Behind a handheld instrument's parting plane, 79.6 mm wide (foot 80.4) and arched to 128 above the base, this half of the case closes the back within 15 mm and holds four AA cells (up to 14.5 x 50.5 mm). Heights run from the base, the underside of a 0.91 mm sole plate that bears on the frame alone, and depths rearward: the cells lie across at heights 52.8, 67.6, 82.4 and 97.2, depth 5.9, between 0.38 mm contact plates that clip over a 1.5 mm edge, under a door 65.6 wide, 1.6 thick and 68.5 high from height 39.7, with two 8 mm wide tabs at its foot, ±18 off centre, and a 12 mm wide latch at its top that bears at height 111.3; a board's back is 5.65 in front of the parting, its two trimmers are set from behind with the door off, at height 41.5, 1.5 left and 4 right of centre seen from behind, a 7.6 mm square jack leaves the top 22.5 left of centre in the same view, the front half brings a lip 1.5 deep, 1.1 inside the outline, and screws go to its bosses 7.25 in front at (±32.5, 118) and to a frame at depth 11.5 at (±34, 16.5). A reversed cell must make no contact. Yearly need: 2,000.

One ABS moulding can be both cover and cell bay, and 2,000 a year carries the tool. The outer walls are 2 mm with 1° of draft, the bay walls 1.5 mm with 0.5°.

The cells need more depth than this half has, so the bay floor lies 1.4 mm in front of the parting. With its 1.5 mm wall that still leaves 2.75 mm to the board for components. The bay is 57 x 59.6 mm, with low ribs between the cells.

At each plus end a shoulder stands 0.8 mm proud of the contact plate. A cell's plus button passes over it, but the flat end of a reversed cell is held off.

The upper screws sit in deep wells that reach the front bosses. Two pads bear on the frame. A rebate 1.7 mm deep takes the 1.5 mm lip with room to close.

The model, in FreeCAD:

```python
"""Rear shell, lying on its parting plane: x to the right seen from behind, y up from the base, z rearward."""

import FreeCAD as App
import Part
from FreeCAD import Vector
from math import asin, atan2, cos, degrees, radians, sin, sqrt, tan

CASE_W, CASE_H, HALF_D = 79.6, 128, 15
ARCH_R, CORNER_R, EDGE_R = 280, 5.5, 3
FLARE, FLARE_H = 0.4, 4
FLARE_R = (FLARE**2 + FLARE_H**2) / (2 * FLARE)
WALL = 2
DRAFT = 1
CORE_DRAFT = 0.5
LIP_H = 1.5
PLAY = 0.1
BACK_IN = HALF_D - WALL
SOLE_T = 0.91
CASE_FOOT = SOLE_T + PLAY  # the sole bears on the frame alone
SOCKET_X = 22.5
SOCKET_NECK = 7.6
SOCKET_TILT = degrees(asin(SOCKET_X / ARCH_R))
SOCKET_H = CASE_H - ARCH_R * (1 - cos(radians(SOCKET_TILT)))
CASE_SCREWS = [(x, 118) for x in (-32.5, 32.5)]
RECESS = 0.5
EMBOSS = 0.3
KEY_GAP = 0.05
PANEL_Z = HALF_D - RECESS
SWITCH_H = 7.5
BOARD_FRONT = PANEL_Z + EMBOSS - KEY_GAP - SWITCH_H
TRIMMERS = {"gain": (-1.5, 41.5), "null": (4, 41.5)}
CELL_PITCH = 14.8
CELL_Z = 5.9
BAY_H, BAY_L, BAY_W, BAY_WALL, BAY_FLOOR = 75, 57, 59.6, 1.5, -1.4
CELL_ROWS = [BAY_H + (i - 1.5) * CELL_PITCH for i in range(4)]
DOOR_W, DOOR_FOOT, DOOR_TOP, DOOR_T, DOOR_GAP = 65.6, 39.7, 108.2, 1.6, 0.2
DOOR_Z = HALF_D - DOOR_T
TRAY_Z = DOOR_Z - BAY_WALL
TAB_X = 18
TAB_W = 8
LATCH_W = 12
LATCH_T = 1.2
LATCH_GAP = 2.2
LATCH_PRELOAD = 0.3
NAIL_NOTCH = (3.5, 1.1)
LATCH_TOP = DOOR_TOP + LATCH_GAP + LATCH_T
CONTACT_T, CONTACT_R, CONTACT_H, STRAP_W, STRAP_TOP, STRAP_GRIP = 0.38, 0.4, 10, 6, 7, 0.1
BAY_END = BAY_L / 2 + (CELL_Z - BAY_FLOOR) * tan(radians(CORE_DRAFT))
PLUS_SHOULDER = (0.8, 4)  # proud of the plus plate, and wide: a reversed cell can't reach the plate
BRIDGES, TERMINALS = [(-1, BAY_H - CELL_PITCH), (1, BAY_H), (-1, BAY_H + CELL_PITCH)], [(1, CELL_ROWS[0]), (1, CELL_ROWS[3])]
GUIDE_H = 16.5
FRAME_X = 36
FRAME_WALL = 4
FRAME_REAR = 11.5
WALL_X = FRAME_X - FRAME_WALL / 2


def line(a, b):
    return Part.LineSegment(a, b).toShape()


def arc(a, b, c):
    return Part.Arc(a, b, c).toShape()


def block(length, width, height, x, y, z):
    """A box centred on x and y, standing on z."""
    return Part.makeBox(length, width, height, Vector(x - length / 2, y - width / 2, z))


def drafted_block(length, width, height):
    """A block standing on the origin, narrowing upwards."""
    x, y, d = length / 2, width / 2, height * tan(radians(DRAFT))
    wedge = Part.makeWedge(-x, 0, -y, -y + d, -x + d, x, height, y, y - d, x - d)
    wedge.rotate(Vector(0, 0, 0), Vector(1, 0, 0), 90)
    return wedge


def rounded_rectangle(length, width, r, y, z):
    corners = []
    for sx, sy, start in ((1, 1, 0), (-1, 1, 90), (-1, -1, 180), (1, -1, 270)):
        centre = Vector(sx * (length / 2 - r), y + sy * (width / 2 - r), z)
        corners.append([centre + Vector(r * cos(radians(a)), r * sin(radians(a)), 0)
                        for a in (start, start + 45, start + 90)])
    edges = []
    for i, corner in enumerate(corners):
        edges += [arc(*corner), line(corner[2], corners[(i + 1) % 4][0])]
    return Part.Wire(edges)


def case_outline(inset=0, drawn_in=0, z=0):
    """The case, running out past its foot; drawn_in is the draft at height z."""
    d = inset + drawn_in
    x, r = CASE_W / 2 - d, CORNER_R - d
    arch_y = CASE_H - ARCH_R
    corner_x = CASE_W / 2 - CORNER_R
    rise = sqrt((ARCH_R - CORNER_R) ** 2 - corner_x**2)
    corner_y = arch_y + rise
    turn = atan2(rise, corner_x)
    low = -12 if inset else CASE_FOOT + FLARE_H
    right = [Vector(x, low, z)]
    right += [Vector(corner_x + r * cos(a), corner_y + r * sin(a), z) for a in (0, turn / 2, turn)]
    left = [Vector(-p.x, p.y, z) for p in right]
    edges = [
        line(right[0], right[1]),
        arc(*right[1:]),
        arc(right[3], Vector(0, CASE_H - d, z), left[3]),
        arc(left[3], left[2], left[1]),
        line(left[1], left[0]),
    ]
    if inset:
        edges.append(line(left[0], right[0]))
    else:
        flare_x, flare_r = CASE_W / 2 + FLARE_R, FLARE_R + d
        mid, end = [(flare_x - flare_r * cos(radians(a)), low - flare_r * sin(radians(a))) for a in (7.5, 15)]
        edges += [
            arc(left[0], Vector(-mid[0], mid[1], z), Vector(-end[0], end[1], z)),
            line(Vector(-end[0], end[1], z), Vector(end[0], end[1], z)),
            arc(Vector(end[0], end[1], z), Vector(mid[0], mid[1], z), right[0]),
        ]
    return Part.Wire(edges)


def case_half(inset=0, depth=HALF_D):
    top = case_outline(inset, depth * tan(radians(DRAFT)), depth)
    half = Part.makeLoft([case_outline(inset), top], True, True)
    # the foot is drafted too
    below = Part.makeBox(200, 20, 80, Vector(-100, -20, -40))
    below.rotate(Vector(0, 0, 0), Vector(1, 0, 0), -DRAFT)
    below.translate(Vector(0, -10 if inset else CASE_FOOT, 0))
    half = half.cut(below).Solids[0]
    rim = [e for e in half.Edges if e.CenterOfMass.z > depth - 0.01]
    rim.sort(key=lambda e: e.CenterOfMass.y)
    return half.makeFillet(EDGE_R - inset, rim[1:])


def socket_notch(side):
    notch = drafted_block(SOCKET_NECK + 3 * PLAY, 4 * WALL, LIP_H + 1 + SOCKET_NECK / 2 + PLAY)
    notch.rotate(Vector(0, 0, 0), Vector(0, 0, 1), -side * SOCKET_TILT)
    notch.translate(Vector(side * SOCKET_X, SOCKET_H, -LIP_H - 1))
    return notch


def bay_box(grow):
    height = DOOR_Z - BAY_FLOOR + grow
    sections = []
    for g, z in ((grow, BAY_FLOOR - grow), (grow + height * tan(radians(CORE_DRAFT)), DOOR_Z)):
        sections.append(rounded_rectangle(BAY_L + 2 * g, BAY_W + 2 * g, 1 + g, BAY_H, z))
    return Part.makeLoft(sections, True, True)


def door_outline(grow, z):
    return Part.Face(rounded_rectangle(DOOR_W + 2 * grow, DOOR_TOP - DOOR_FOOT + 2 * grow, 2 + grow,
                                       (DOOR_FOOT + DOOR_TOP) / 2, z))


def screw_wells(grow):
    """The deep wells of the two upper case screws."""
    z = -BOARD_FRONT + (0 if grow else WALL)
    height = BOARD_FRONT + (BACK_IN if grow else HALF_D)
    r = 2.3 + grow
    return [Part.makeCone(r, r + height * tan(radians(CORE_DRAFT)), height, Vector(x, y, z)) for x, y in CASE_SCREWS]


def lip_rebate():
    return Part.Face(case_outline(WALL / 2)).extrude(Vector(0, 0, LIP_H + 2 * PLAY))


def door_tray():
    return door_outline(DOOR_GAP + BAY_WALL, TRAY_Z).extrude(Vector(0, 0, BACK_IN - TRAY_Z))


def frame_pads():
    return [Part.makeCylinder(3.4, BACK_IN - FRAME_REAR, Vector(x, GUIDE_H, FRAME_REAR)) for x in (-WALL_X, WALL_X)]


shell = case_half().cut(case_half(WALL, BACK_IN))
shell = shell.cut([lip_rebate(), socket_notch(-1)])
shell = shell.fuse([door_tray(), bay_box(BAY_WALL)] + screw_wells(1.2) + frame_pads()).removeSplitter()
shell = shell.cut([bay_box(0)] + screw_wells(0))
shell = shell.cut(door_outline(DOOR_GAP, DOOR_Z).extrude(Vector(0, 0, DOOR_T)))

# ribs between the cells
bay_parts = []
for i in (-1, 0, 1):
    rib = drafted_block(BAY_L / 2, 1.1, 3)
    rib.translate(Vector(0, BAY_H + i * CELL_PITCH, BAY_FLOOR))
    bay_parts.append(rib)

plus_ends = [(-(-1) ** i, y) for i, y in enumerate(CELL_ROWS)]
for side, y in plus_ends:  # shoulders under the plus plates
    bay_parts.append(block(2 * (PLUS_SHOULDER[0] + CONTACT_T - STRAP_GRIP), PLUS_SHOULDER[1],
                           CELL_Z - CONTACT_H / 2 - PLAY - BAY_FLOOR, side * BAY_END, y, BAY_FLOOR))
shell = shell.fuse(bay_parts).removeSplitter()

cuts = []
for side, y in plus_ends:  # polarity marks
    x = side * (BAY_END - 7)
    cuts.append(block(5, 1, 0.3, x, y, BAY_FLOOR - 0.3))
    cuts.append(block(1, 5, 0.3, x, y, BAY_FLOOR - 0.3))
for x, y in CASE_SCREWS:
    cuts.append(Part.makeCylinder(1.2, WALL, Vector(x, y, -BOARD_FRONT)))
for x in (-WALL_X, WALL_X):
    cuts.append(Part.makeCylinder(1.25, HALF_D - FRAME_REAR, Vector(x, GUIDE_H, FRAME_REAR)))
    cuts.append(Part.makeCylinder(2.3, 1.9, Vector(x, GUIDE_H, HALF_D - 1.9)))
shell = shell.cut(cuts)

# openings for door tabs, latch, trimmers and contacts
opening_h = HALF_D - TRAY_Z
openings = []
for x in (-TAB_X, TAB_X):
    openings.append(block(TAB_W + 0.6, 3.8, opening_h, x, DOOR_FOOT - DOOR_GAP + 3.8 / 2, TRAY_Z))
latch_l = 2 * LATCH_T + LATCH_GAP + 0.5 - LATCH_PRELOAD
openings.append(block(LATCH_W + 0.6, latch_l, opening_h, 0, LATCH_TOP - LATCH_PRELOAD - latch_l / 2, TRAY_Z))
for x, y in TRIMMERS.values():
    openings.append(Part.makeCylinder(1.4, opening_h, Vector(x, y, TRAY_Z)))
for side, y in BRIDGES + TERMINALS:
    openings.append(block(1.2, STRAP_W + 0.4, opening_h, side * (BAY_END + BAY_WALL + 0.65), y, TRAY_Z))
shell = shell.cut(openings)

shell = shell.cut([block(BAY_WALL + 1, STRAP_W + 0.4, 1, side * (BAY_END + BAY_WALL / 2), y, CELL_Z + STRAP_TOP - CONTACT_R)
                   for side, y in BRIDGES + TERMINALS])
# nail notch
shell = shell.cut(Part.makeCylinder(*NAIL_NOTCH, Vector(0, LATCH_TOP, HALF_D - NAIL_NOTCH[1])))

result = shell.removeSplitter()
Part.show(result)
```
